On top of the robot's telescopic mast sits a pan drive with a camera above it. I need the piece that joins the two and also closes the drive's case from below against rain.

The datum is the pole's centreline, which is also the pan axis. The pole is a square aluminium tube, 31.75 outside with a 3.2 wall. The case is 60 mm wide and reaches from x = -122 to x = +30. Its open face points down, with 8 mm walls and four M4 blind threads at x = -116.5 and +24.5, y = ±24.5. Allow for a 200 N knock at camera height, 250 mm up. The joint to the pole is never undone, but the case must come off for repair. Yearly need: 100.

The case needs a flat lid and the pole a flat seat, so one plate does both. I laser cut it from 6.35 mm 6061-T6, which can be welded to the pole.

A 60 mm wide tongue follows the case back to x = -122. Round the pan axis it widens to a 104 mm disc. The case's front corners lie 42 mm from the axis, well inside the disc's 52 mm radius, so the rim is covered all round and can be bedded in sealant. The corners are rounded to 6 mm.

Four 4.5 mm holes take M4 screws from below. The front pair lies 8.6 mm outside the pole's faces, which leaves room for the heads beside the weld. The knock gives 50 N·m. If one front screw took it all, it would pull with 50/0.049 = 1,020 N and bend a 30 mm strip of plate with 44 MPa, which 6061 bears even softened by welding.

The part in build123d (millimetres):

```python
"""Head plate."""

from build123d import *

QUARTER = 6.35
CLEAR = {3: 3.4, 4: 4.5, 5: 5.5, 6: 6.6, 8: 9, 10: 11}
HEAD_PLATE_D = 104
CASE = (152, 60, 52)
CASE_TAIL = 122
HIGH = (Align.CENTER, Align.CENTER, Align.MAX)
CUT = Mode.SUBTRACT
MIDDLE = [(0, 0)]


def corners(size, centre=(0, 0)):
    return [(centre[0] + i * size[0] / 2, centre[1] + j * size[1] / 2) for i in (-1, 1) for j in (-1, 1)]


def on(z, points=MIDDLE):
    return [Pos(x, y, z) for x, y in points]


def holes(d, places, depth):
    with Locations(*places):
        Cylinder(d / 2, depth, align=HIGH, mode=CUT)


def blend(sketch, radius):
    """Rounds the sharp corners of a sketch."""
    sharp = []
    for corner in sketch.vertices():
        ways = [e % t for e in sketch.edges() for t in (0, 1) if (e @ t - Vector(corner)).length < 1e-4]
        if len(ways) == 2 and abs(ways[0].dot(ways[1])) < 0.999:
            sharp.append(corner)
    fillet(sharp, radius)


CASE_SCREWS = corners((CASE[0] - 11, CASE[1] - 11), (CASE[0] / 2 - CASE_TAIL, 0))

with BuildPart() as plate:
    with BuildSketch() as shape:
        Circle(HEAD_PLATE_D / 2)
        with Locations((-CASE_TAIL / 2, 0)):
            Rectangle(CASE_TAIL, CASE[1])
        blend(shape, 6)
    extrude(amount=QUARTER)
    holes(CLEAR[4], on(QUARTER, CASE_SCREWS), QUARTER)

result = plate.part
```
